Where cables pass from a fixed housing into a turning arm, something smooth has to line the hole. Two bundles, each 17 mm thick and side by side over 42 mm, run through along the joint's axis and twist by 145° each way, thousands of times a day.

The datum is a flat boss inside the housing, 88 mm across. A 64 mm bore leads 10 mm down through it to the outside, and three M4 threads lie on a 75 mm circle at 60°, 180° and 300°. Beyond the housing comes a 2 mm gap, and then the arm's mouth, at least 90 mm across, turning. No cable may touch a metal edge or find that gap. Each robot has two such places, which makes 1,200 a year.

Cables that rub on every cycle ask for a slippery liner with no edges. Acetal slides well without grease and turns cleanly, and the piece is round, so it is turned from bar with three holes drilled after.

The sleeve is 63.8 mm outside, 0.2 mm under the housing's bore, and 16 mm long. It passes through 10 mm of housing and 2 mm of gap, and ends 4 mm inside the arm's mouth, so the cables never see the gap. It stays about 13 mm clear of a 90 mm mouth all round, so nothing rubs there.

The 56 mm bore leaves (56 − 42) / 2 = 7 mm beside the bundles and a wall of 3.9 mm. Both ends of the bore are rounded to 2 mm, because that is where a twisting cable leans. A flange, 86 mm across and 4 mm thick, takes the three M4 screws.

CAD program (CadQuery, mm):

```python
"""Cable guide."""

import cadquery as cq

LEAD_IN = 0.5
CLEAR = {3: 3.4, 4: 4.5, 5: 5.5, 6: 6.6, 8: 9, 10: 11}  # ISO 273 medium
GUIDE_D = 64
GUIDE_BORE = 56
GUIDE_FLANGE = 86
GUIDE_PCD = 75
GUIDE_T = 4
GUIDE_L = 16
GUIDE_ROUND = 2
GUIDE_PLAY = 0.2

sleeve = (GUIDE_D - GUIDE_PLAY) / 2
guide = (
    cq.Workplane("XZ")
    .polyline([
        (GUIDE_BORE / 2, -GUIDE_L),
        (sleeve - LEAD_IN, -GUIDE_L),
        (sleeve, LEAD_IN - GUIDE_L),
        (sleeve, 0),
        (GUIDE_FLANGE / 2, 0),
        (GUIDE_FLANGE / 2, GUIDE_T),
        (GUIDE_BORE / 2, GUIDE_T),
    ])
    .close()
    .revolve(360, (0, 0, 0), (0, 1, 0))
    .edges(cq.selectors.RadiusNthSelector(0))
    .fillet(GUIDE_ROUND)
)
guide_bolts = (
    cq.Workplane("XY", origin=(0, 0, -1))
    .polarArray(GUIDE_PCD / 2, 60, 360, 3)
    .circle(CLEAR[4] / 2)
    .extrude(GUIDE_T + 2)
)

result = guide.cut(guide_bolts)
```
